A racing quadcopter needs 10,000 a year of this 3-inch propeller, which turns clockwise seen from above. At 33,000 rpm it should lift 2.8 N for 0.023 N m of torque, and a full battery runs it about 13 % faster. It sits on a flat motor face 10.4 mm across, from which a 5 mm stud with a 0.4 mm root radius stands 13.1 mm high. Round that face the motor, 22 mm across, slopes down to 1.6 mm below it at radius 9.2 and 3.8 mm at its edge. A lock nut 7.1 mm high, with an 11.8 mm flange, clamps it and should end level with the stud. The nearest part of the frame is 40.4 mm from the axis. Blades strike grass and gates, and should bend before they break.

Tough blades in this number call for injection moulding in polycarbonate. Three blades reach 38.1 mm from the axis, which leaves 2.3 mm to the frame.

The hub is 6 mm thick, what the stud leaves under the nut, and 10.6 mm across. Its bore is 5.05 mm at the narrowest and opens slightly toward both ends for draft, with a 0.4 mm chamfer below that clears the stud's root radius.

Each blade weighs about 0.5 g with its centre near 18 mm, so it pulls 0.0005 x 0.018 x 3,456² = 107 N. A full battery raises this by 1.13² to 137 N. The sections therefore thicken inward, from 1.0 mm at the tip to about 2 mm at the hub, with a 0.6 mm root fillet. Holding 1.0 mm out to the tip costs some drag, but helps the mould fill. Pitch peaks at 59 mm, at radius 26.

The gate lies in a well 0.8 mm deep in the hub's top, so its stub stays below the nut. Two more wells keep the balance.

CAD program (CadQuery, mm):

```python
"""Propeller CW."""

import math
import cadquery as cq

BLADES, HUB_D, HUB_H, HUB_BORE, HUB_DRAFT, HUB_LEAD = 3, 10.6, 6, 5.05, 1, 0.4
BLADE_ROOT_R = 0.6
GATE_AT, WELL_W, WELL_DEEP, WELL_DRAFT = 3.2, 2, 0.8, 5  # the mould's gate lies sunk in one of three wells under the nut; the other two keep the balance
BLADE_WALL = 1  # the outer blade would thin to half of this, the shop's least wall in polycarbonate
AEROFOIL = [(0.03, 0.88, 0.42), (0.11, 1, 0.77), (0.25, 1, 0.98), (0.45, 1, 0.96), (0.7, 1, 0.66), (0.86, 1, 0.33), (0.94, 0.9, 0.15), (1, 0.4, 0)]
BLADE_ROWS = [
    (3.2, 3.0, 4.2, -2.4, 1.5, 2.4, 0.1),
    (6.0, 4.4, 4.8, -4.3, 0.3, 2.2, 0.4),
    (9.0, 5.4, 5.3, -5.6, -0.9, 1.9, 0.6),
    (14.0, 5.9, 5.4, -5.9, -0.8, 1.5, 0.7),
    (20.0, 6.2, 5.4, -5.5, 0.4, 1.3, 0.6),
    (26.0, 6.0, 5.4, -4.3, 1.7, 1.2, 0.5),
    (32.0, 5.2, 5.4, -2.8, 3.3, 1.1, 0.3),
    (35.5, 3.7, 5.4, -1.7, 4.4, 1.0, 0.1),
    (37.2, 2.4, 5.4, -1.1, 4.8, 1.0, 0.0),
    (38.1, 1.0, 5.3, -0.4, 5.1, 1.0, 0.0),
]


def camber_point(row, s, hand):
    """The blade's middle surface at the share s of the chord."""
    radius, lead_y, lead_z, trail_y, trail_z, _, camber = row
    return cq.Vector(radius, hand * (lead_y + (trail_y - lead_y) * s), lead_z + (trail_z - lead_z) * s + 4 * camber * s * (1 - s))


def blade_section(row, hand):
    """An aerofoil, thickest at a third of the chord: one curve from the trailing edge along the face, round the nose and back."""
    back = [(math.sqrt(s), (wall * BLADE_WALL + swell * (row[5] - BLADE_WALL)) / 2) for s, wall, swell in AEROFOIL]
    steps, heights = zip(*[(-u, -z) for u, z in reversed(back)], (0, 0), *back)
    points = [camber_point(row, u * u, hand) + cq.Vector(0, 0, z) for u, z in zip(steps, heights)]
    return cq.Wire.assembleEdges([cq.Edge.makeSpline(points, parameters=list(steps)), cq.Edge.makeLine(points[-1], points[0])])


def blade(hand):
    sections = [blade_section(row, hand) for row in BLADE_ROWS]
    return cq.Workplane(obj=cq.Solid.makeLoft(sections))


def gate_well():
    """A round-ended notch that opens into the hub's bore, along x from its floor."""
    return cq.Workplane("XY").center(GATE_AT / 2, 0).slot2D(GATE_AT + WELL_W, WELL_W).extrude(WELL_DEEP, taper=-WELL_DRAFT)


hand = -1

lean, bore, wing, well = HUB_H / 2 * math.tan(math.radians(HUB_DRAFT)), HUB_BORE / 2, blade(hand), gate_well()
rim, floor = HUB_D / 2 - lean, HUB_H - WELL_DEEP
prop = (
    cq.Workplane("XZ")
    .moveTo(rim, HUB_H)
    .lineTo(bore + lean, HUB_H)
    .lineTo(bore, floor)
    .lineTo(bore + 1.2 * lean, HUB_LEAD)
    .lineTo(bore + HUB_LEAD + lean, 0)
    .lineTo(rim, 0)
    .threePointArc((HUB_D / 2, HUB_H / 2), (rim, HUB_H))
    .close()
    .revolve(360, (0, 0, 0), (0, 1, 0))
    .rotate((0, 0, 0), (0, 0, 1), 180 / BLADES)  # the seam lies between two blades
)
for i in range(BLADES):
    prop = prop.union(wing.rotate((0, 0, 0), (0, 0, 1), i * 360 / BLADES))

# the blade roots are the only edges of the hub's rim that are not arcs
prop = prop.faces("%REVOLUTION").edges("not %CIRCLE").fillet(BLADE_ROOT_R)

for i in range(BLADES):
    prop = prop.cut(well.translate((0, 0, floor)).rotate((0, 0, 0), (0, 0, 1), 180 + i * 360 / BLADES))

result = prop
```
